Each outer track plate of a small demolition robot needs a bright marker, so that whoever services it finds the end where the track is tensioned.

- Sits flat on the 6 mm track plate, on two M5 tapped holes 50 mm apart, one above the other.
- Datum: midway between the holes. The plate's end is a 62 mm radius about a point 44 mm ahead of the datum, and the marker must stay inside that edge.
- The track adjuster can come to within 23 mm ahead of the datum.
- M5 button heads, 9.5 mm across, must bear fully.
- Carries no working load, but is scraped by rubble and wetted.
- Replaceable without touching the track.
- 100 a year.

A marker that rubble scrapes should be cheap, flat and easy to change. I cut it from 3 mm S235, tumble it so that no edge catches a hand, and paint it yellow all over; there is no fit or thread to mask.

The outline is 64 mm high and just under 22 wide at the middle, tapering to 12 at the ends. The taper follows the space: the track plate's round end falls away above and below, and the corners of a full-width rectangle would stick out past its edge. At the screws the piece is still 14 mm wide, so a 9.5 mm head bears fully.

The holes are 5.5 mm for M5, each 7 mm from its end. Three millimetres leaves an M5 x 8 screw 5 mm of thread in the 6 mm plate, without coming through.

The model, in CadQuery:

```python
"""Frame cleat."""

import cadquery as cq

CLEARANCE = {3: 3.4, 4: 4.5, 5: 5.5, 6: 6.6, 8: 9, 10: 11, 12: 13.5, 16: 16.5}
CLEAT_T = 3
CLEAT_SCREWS = [(0, -25), (0, 25)]

end = CLEAT_SCREWS[1][1] + 7
cleat = (
    cq.Workplane("XY")
    .polyline([(-11, 0), (-6, -end), (6, -end), (11, 0), (6, end), (-6, end)])
    .close()
    .extrude(CLEAT_T)
    .edges("|Z and (<Y or >Y)")
    .fillet(4)
    .edges("|Z and (<X or >X)")
    .fillet(20)
    .faces(">Z")
    .workplane(origin=(0, 0, CLEAT_T))
    .pushPoints(CLEAT_SCREWS)
    .hole(CLEARANCE[5])
)

result = cleat
```
